The front half of a floor robot needs a skin below its main shell, against splashes, detergent and kicks; 2,000 a year. Heights are in mm above the floor, lengths from the front face of an upright steel web. The skin above ends at 276, 325 either side of the centreline and 82 ahead; four M5 screws enter the web at ±85 and ±115, height 268; a rear skirt, its lower edge at 135, meets this piece 316 behind, where M4 countersunk screws enter steel straps 15 before the joint, at heights 165 and 250. A scanner, 54 square up to height 231 and 48 across above it, stands 32 ahead and needs a free view between heights 245 and 276 through 200°, a camera's 78 x 16 nose ends 100 ahead at height 220, and a bumper with its top at 183 slides until its ends are 28 behind.

A wrap-round skin with a recess, a window and a notch is a moulding's work. I choose PP, 3 mm thick, and 2.6 mm where the front slopes: it shrugs off detergent and gives under a kick. The mould opens along the driving direction, and the flanks lean 1° for it.

The scanner sets the top. A recess with its floor at 245 mm opens the view right round the front, and its back wall lies flat on the steel web, where the four screws hold it. A notch in the floor lets the scanner through; its sides lean 3°, so that the mould's halves can shut on them.

Below 186 mm the front is left open for the bumper, and two small webs close the gaps behind its ends, 2 mm beyond its stroke. The camera looks out through an 80 x 18 mm window, bevelled outside. The countersinks at the rear joint are drilled afterwards, as they lie across the mould's pull. In a sharp inside corner a kick could start a crack, so the recess's wall and floor meet each other and the skin in radii of 1.5 mm, half the wall, and so do the webs' backs and the flanks.

The model, in build123d:

```python
"""Lower cover. The front is towards -y, and the steel web's front face lies at y = -276; z is the height above the floor."""

import math
from build123d import *

SPLIT = 40  # seam between the front and rear mouldings
LEAN = math.tan(math.radians(1))  # draft of the sides, away from that seam
THIN = 3
BLEND = THIN / 2  # radius in the inside corners
SHELL_Z = 276  # lower edge of the shells
SHELL = (325, 405, 325)  # half width, and depth to the front and to the rear, at that edge
SHELL_TAPER = (0.08, 0.1, 0.11)
SEAM_HOLE = 15
SEAM_SINK = 9.2
SKIRT_SEAM_Z = (165, 250)
LOWER_ROWS = [(275, 403, 3.7), (238, 410.2, 4), (206, 428, 5.2), (135, 428, 5.2)]  # height, depth, fullness; the second leaves room for the radius under the recess's floor
STEP_Z, CHEEK_Y, CHEEK_WEB = 186, -246, 292
NOSE_BACK, NOSE_HALF = -276, 135  # web of the chassis nose, behind the lidar slot
LOWER_SCREWS = [(x, 268) for x in (-115, -85, 85, 115)]
LIDAR_Y, LOW_WINDOW, LOW_WINDOW_Z = -308, (79, 17, 8), 220
ADD = Mode.ADD
CUT = Mode.SUBTRACT
SIDES = (-1, 1)
X, Y, Z = Vector(1, 0, 0), Vector(0, 1, 0), Vector(0, 0, 1)
WAYS = {"x": X, "y": Y, "z": Z}


def sin(degrees):
    return math.sin(math.radians(degrees))


def cos(degrees):
    return math.cos(math.radians(degrees))


def across(axis, at):
    """The sketch plane square to an axis; its coordinates are (y, z), (x, z) or (x, y)."""
    return {"x": Plane.YZ.offset(at), "y": Plane.XZ.offset(-at), "z": Plane.XY.offset(at)}[axis]


def outline(corners):
    """A sketch of a polygon of (u, v) or (u, v, corner radius)."""
    with BuildSketch() as sketch:
        Polygon(*[c[:2] for c in corners], align=None)
        for u, v, radius in [c for c in corners if len(c) > 2 and c[2]]:
            fillet(sketch.vertices().sort_by_distance((u, v, 0))[0], radius)
    return sketch.face()


def box(u0, u1, v0, v1, radius=0):
    return [(u0, v0, radius), (u1, v0, radius), (u1, v1, radius), (u0, v1, radius)]


def window(size, u=0, v=0, grow=0):
    """Corners of a rounded rectangle (width, height, radius) about a point."""
    w, h, radius = size[0] / 2 + grow, size[1] / 2 + grow, size[2] + grow
    return box(u - w, u + w, v - h, v + h, radius)


def both(half):
    """An outline from its right half, mirrored about u = 0."""
    return [*half, *[(-c[0], *c[1:]) for c in half[::-1] if c[0]]]


def slab(axis, start, end, corners, mode=ADD):
    """Sketches an outline across an axis and extrudes it from start to end."""
    return extrude(across(axis, start) * outline(corners), amount=end - start, dir=WAYS[axis], mode=mode)


def tapered(axis, start, first, end, last):
    """A drafted prism between two outlines."""
    return Solid.make_loft([(across(axis, at) * outline(c)).outer_wire() for at, c in ((start, first), (end, last))], ruled=True)


def pegs(axis, start, end, places, d, draft=0):
    """Cylinders along an axis; with draft they narrow from diameter d at start."""
    way, length = WAYS[axis] * math.copysign(1, end - start), abs(end - start)
    feet = [Plane(across(axis, start).from_local_coords((u, v, 0)), z_dir=way) for u, v in places]
    if draft:
        return [Solid.make_cone(d / 2, d / 2 - length * math.tan(math.radians(draft)), length, foot) for foot in feet]
    return [Solid.make_cylinder(d / 2, length, foot) for foot in feet]


def holes(axis, start, end, places, d, draft=0):
    add(pegs(axis, start, end, places, d, draft), mode=CUT)


def turned(profile, mode=ADD):
    """Revolves an outline of (radius, height) about z."""
    return revolve(Plane.XZ * outline(profile), Axis.Z, mode=mode)


def facing(at, z, x=None):
    """The place of a piece whose own z points along z."""
    return Location(Plane(at, x_dir=x, z_dir=z))


FRONT = range(0, 181, 5)


def plan(turn, sizes, fulls, split=SPLIT, lean=0, inset=0):
    """A point of a superelliptic plan; sizes are the half width and the depths to the front and rear."""
    rear = turn > 180
    half, depth, full = sizes[0] - inset, sizes[1 + rear] - inset, fulls[rear]
    reach = (abs(cos(turn)) ** full + abs(sin(turn)) ** full) ** (-1 / full)
    along = depth * reach * sin(turn)
    return (half - lean * abs(along)) * reach * cos(turn), split - along


def shell_sizes(z):
    return [size - taper * (z - SHELL_Z) for size, taper in zip(SHELL, SHELL_TAPER)]


def rails(section, turns):
    """One curve through each corner of section(turn)."""
    rows, closed = [section(turn) for turn in turns], turns[-1] - turns[0] == 360
    return [Edge.make_spline(list(points[:-1] if closed else points), periodic=closed, parameters=[float(t) for t in turns]) for points in zip(*rows)]


def stacked(section, turns, past=0):
    """The solid inside a stack of plan curves; half curves are closed along the seam, or past it."""
    wires = []
    for curve in rails(section, turns):
        a, b = curve.position_at(0), curve.position_at(1)
        way = [b, b + Y * past, a + Y * past, a] if past else [b, a]
        wires.append(Wire([curve] if curve.is_closed else [curve, *map(Edge.make_line, way, way[1:])]))
    return Solid.make_loft(wires, ruled=True)


def seam_holes(end, heights, inset=0):
    """Places on both flanks, before the seam (end -1) or behind it (1), square to the straps."""
    return [facing((s * (shell_sizes(z)[0] - inset - LEAN * SEAM_HOLE), SPLIT + end * SEAM_HOLE, z), (s, 0, SHELL_TAPER[0]), -Z) for s in SIDES for z in heights]


def countersunk(places):
    r = SEAM_SINK / 2
    hole = turned([(0, -5), (2.25, -5), (2.25, 2.25 - r), (r + 1, 1), (0, 1)], Mode.PRIVATE)
    add([at * hole for at in places], mode=CUT)


def lower_section(turn, inset, past=0):
    """The stepped lower cover's section from the top down, carried on so far past both edges."""
    rows = [Vector(*plan(turn, (shell_sizes(z)[0] - 1, depth), [full], lean=LEAN, inset=inset), z) for z, depth, full in LOWER_ROWS]
    return [rows[0] + Z * past, *rows, rows[-1] - Z * past] if past else rows


def lidar_slot(inset):
    """Its back wall and floor meet in a radius, which runs on round the wall's two bends."""
    back, floor = NOSE_BACK - THIN + inset, LOWER_ROWS[1][0] + 7 - inset
    corners = both([(NOSE_HALF + 2, back), (360, back + 40), (360, -450)])
    with BuildPart() as recess:
        add(Solid.extrude(Face(Wire.make_polygon([(x, y, floor + LEAN * (y - back)) for x, y in corners])), Z * 200))
        fillet(recess.edges().filter_by(Axis.Z).filter_by(lambda edge: abs(edge.center().X) < 200), 20)
        fillet(recess.edges().filter_by(lambda edge: edge.center().Z < floor + 1 and edge.center().Y > back - 1), BLEND + inset)
    return recess.part


def lower_form(inset, past=0):
    """The lower cover as a solid, less the lidar's slot."""
    with BuildPart() as form:
        add(stacked(lambda t: lower_section(t, inset, past), FRONT, past))
        add(lidar_slot(inset), mode=CUT)
    return form.part


def lidar_notch(grow=0):
    """Its sides lean 3 degrees, for the mould to shut on."""
    return [(-31 - grow, -260), (-27 - grow, LIDAR_Y - 27 - grow, 26), (27 + grow, LIDAR_Y - 27 - grow, 26), (31 + grow, -260)]


LOW_SLOPE = (LOWER_ROWS[2][1] - LOWER_ROWS[1][1]) / (LOWER_ROWS[1][0] - LOWER_ROWS[2][0])
LOW_SILL = facing((0, SPLIT - LOWER_ROWS[2][1] + LOW_SLOPE * (LOW_WINDOW_Z - LOWER_ROWS[2][0]), LOW_WINDOW_Z), (0, -1, LOW_SLOPE), X)
drilled = True

with BuildPart() as cover:
    add(lower_form(0))
    add(lower_form(THIN, 5), mode=CUT)
    webs = [slab("y", CHEEK_Y - 1, CHEEK_Y + THIN, box(*sorted((s * CHEEK_WEB, s * 400)), LOWER_ROWS[-1][0], STEP_Z - 3), Mode.PRIVATE) for s in SIDES]  # behind the bumper's ends
    add([web & lower_form(THIN / 2, 5) for web in webs])
    slab("x", -400, 400, [(-450, STEP_Z + 2), (CHEEK_Y, STEP_Z - 1, 1.5), (CHEEK_Y, 120), (-450, 120)], CUT)  # the bumper slides in here
    hollows = [(0, SPLIT - LOWER_ROWS[1][1] + THIN, LOWER_ROWS[1][0] + 2), *[(s * 317, CHEEK_Y + THIN, 160) for s in SIDES]]  # under the recess's floor, and behind the webs
    fillet([cover.edges().sort_by_distance(at)[0] for at in hollows], BLEND)  # the first runs on up the ends of the recess's wall
    slab("z", 232, 280, lidar_notch(), CUT)
    add(tapered("y", -395, window(LOW_WINDOW, 0, LOW_WINDOW_Z, 1), -360, window(LOW_WINDOW, 0, LOW_WINDOW_Z)), mode=CUT)
    add(LOW_SILL * tapered("z", -1.5, window(LOW_WINDOW, grow=1), 1, window(LOW_WINDOW, grow=6)), mode=CUT)  # bevel round the window
    holes("y", NOSE_BACK - 4, NOSE_BACK + 1, LOWER_SCREWS, 5.5)
    if drilled:
        countersunk(seam_holes(-1, SKIRT_SEAM_Z, 1))

result = cover.part
```
